Behind the drives of a warehouse robot, a cross wall ties the chassis sides together and stops the battery from sliding forward. Sizes are in mm, heights from the floor, x from the centre line.

- Side walls: inner faces at x ±109, 3 thick, slots 15.2 high at heights 180 and 208.
- Floor plate: top face at 32. Deck plate: underside at 240.
- Battery: 8.6 kg, 204 wide, from 33.5 to 213.5 high, its front face 6 behind this part's front face. A foam pad, 120 x 25, centred at height 144, fills the gap between.
- Hardest stop: 2.4 m/s², so 21 N on the pad.
- Battery strap: two M4 screws at x ±14, height 229.
- Rear casters lean each wall with up to 16 Nm.
- The robot has a mass limit, so spare metal counts.
- Yearly need: 150.

Nothing passes beneath this wall, so it stands on the floor plate and is welded there as well as to both sides. That makes a closed frame against the casters' lean. The 6 mm to the battery takes 3 mm of steel and leaves 3 mm for the squeezed foam.

It is a flat laser-cut plate of S235. Tabs at two heights drop into the side walls and hold it square for welding. Two windows, 170 x 70 and 170 x 50 mm, take out nearly 0.5 kg. Between them stays a 38 mm band at the height of the foam pad. Even taken as a simple beam over the 170 mm opening, with the 21 N at its middle, the band sees 0.9 Nm, or 16 MPa.

The strip above the upper window is 26 mm high. It holds two 5.4 mm holes for pressed-in M4 nuts, so the strap can be undone many times without wearing a thread in thin steel.

The model, in build123d:

```python
"""Rear rib."""

from functools import cache
from build123d import *

SKIRT_Z, SHELL_T = 25, 2
FLOOR_Z, FLOOR_T = SKIRT_Z + SHELL_T, 5
FLOOR_TOP = FLOOR_Z + FLOOR_T
MID_Z = 240
CLINCH = {3: (4.2, 6.3, 1.5), 4: (5.4, 7.9, 2), 6: (8.7, 11, 4)}  # shank, body, height
WALL_X = 109
WALL_T = 3
WALL_OUT = WALL_X + WALL_T
RIB_TAB = 15
RIB_TAB_Z = (180, 208)
STRAP_SCREWS = (-14, 14)
STRAP_HEAD_Z = 229


def circles(points, d):
    with Locations(*points):
        Circle(d / 2, mode=Mode.SUBTRACT)


def window(x, y, w, h, r=0):
    with Locations((x, y)):
        RectangleRounded(w, h, r, mode=Mode.SUBTRACT) if r else Rectangle(w, h, mode=Mode.SUBTRACT)


def rib(foot):
    """A cross rib from z = foot up, with its tabs; y of the sketch is the height above the floor."""
    with BuildSketch() as sketch:
        with Locations((0, foot)):
            Rectangle(2 * WALL_X, MID_Z - 1 - foot, align=(Align.CENTER, Align.MIN))
        with Locations(*[(0, z) for z in RIB_TAB_Z]):
            Rectangle(2 * WALL_OUT - 1, RIB_TAB)
    return sketch.sketch


@cache
def make_rear_rib():
    with BuildPart() as part:
        with BuildSketch():
            add(rib(FLOOR_TOP))
            window(0, 90, 170, 70, 12)
            window(0, 188, 170, 50, 12)
            circles([(x, STRAP_HEAD_Z) for x in STRAP_SCREWS], CLINCH[4][0])
        extrude(amount=WALL_T)
    return part.part


result = make_rear_rib()
```
